- Supports the seam where two sheet-steel covers meet on a robot's sloping shoulder, and takes the screw that holds both.
- Datum: the midpoint between two M4 threads, 14 mm apart across the part, in a flat bracket top. The bracket is flat for at least 8.5 mm outwards and 25 mm inwards.
- The M5 cover screw enters 39 mm inwards and 68.5 mm above the datum, square to the shoulder. There the cover's inner face slopes at 50 degrees, falling outwards.
- Load: a person's hand pressing on the seam with 200 N, square to the sheet.
- Indoors, sometimes damp.
- The cover comes off often; this part stays on.
- Quantity: 200 a year.

The screw stands high above the bracket and at an angle, so one strip bent twice links them: a flat foot, an upright leg, and a top that lies against the shoulder at 50 degrees.

A 200 N push bends the strip with about 14 N m where the foot leaves the bracket. At 28 wide and 5 thick the strip has 117 mm³ of section modulus, so it sees some 120 MPa, well inside S235's yield. The same 5 mm gives the M5 screw six turns of thread, so no nut has to be held behind the cover.

The foot has two 4.5 mm holes, 14 mm apart, which also stop the stay from turning. The leg rises 20 mm inwards of them and leaves room for a key.

The strip is laser-cut and bent with an inner radius of 5 mm, equal to its thickness. Zinc plating protects it.

The model, in OpenSCAD:

```openscad
// Cover stay. The brief's datum lies at (215, 0, 316); X points outwards and Z up.

$fn = 96;
eps = 0.01;

CLEAR_M4 = 4.5;  // ISO 273 medium
COVER_TOP = 400;
COVER_T = 1.5;
TOP_X = 165;
SHOULDER = 50;
SHOULDER_SCREW = 19;
DECK_Z = 304;
DECK_T = 6;
DECK_TOP = DECK_Z + DECK_T;
BRACKET_T = 6;
BRACKET_TOP = DECK_TOP + BRACKET_T;
STAY_T = 5;
STAY_W = 28;
STAY_X = 195;
STAY_TOE = 223;
STAY_SCREWS = [[215, -7], [215, 7]];
THREAD_D = 5;

// Middle line of the bent sheet, in X and Z
slope = [cos(SHOULDER), -sin(SHOULDER)];
normal = [sin(SHOULDER), cos(SHOULDER)];
tip = [TOP_X, COVER_TOP] + (SHOULDER_SCREW - 10) * slope - (COVER_T + STAY_T / 2) * normal;
z = BRACKET_TOP + STAY_T / 2;
bend_z = tip[1] - (STAY_X - tip[0]) * tan(SHOULDER);
bend_r = STAY_T * 1.5;  // inner radius STAY_T
turn = 90 - SHOULDER;

function arc(centre, r, from, to, steps = 24) =
    [for (i = [0:steps])
        let (a = from + (to - from) * i / steps)
        centre + r * [cos(a), sin(a)]];

// One face of the sheet from toe to tip, s below and behind the middle line
function side(s) = concat(
    [[STAY_TOE, z - s]],
    arc([STAY_X + bend_r, z + bend_r], bend_r + s, 270, 180),
    arc([STAY_X - bend_r, bend_z - bend_r * tan(turn / 2)], bend_r - s, 0, turn),
    [tip - s * normal]
);

function reversed(points) = [for (i = [len(points) - 1:-1:0]) points[i]];

module bent_strip() {
    polygon(concat(side(STAY_T / 2), reversed(side(-STAY_T / 2))));
}

// Carries the screw in the shoulder's seam
module stay() {
    difference() {
        rotate([90, 0, 0])
            linear_extrude(height = STAY_W, center = true)
                bent_strip();

        for (p = STAY_SCREWS)
            translate([p[0], p[1], BRACKET_TOP - eps])
                cylinder(d = CLEAR_M4, h = STAY_T + 2 * eps);

        translate([TOP_X, 0, COVER_TOP])
            rotate([0, SHOULDER, 0])
                translate([SHOULDER_SCREW, 0, -COVER_T - STAY_T - eps])
                    cylinder(d = THREAD_D, h = STAY_T + 2 * eps);
    }
}

stay();
```
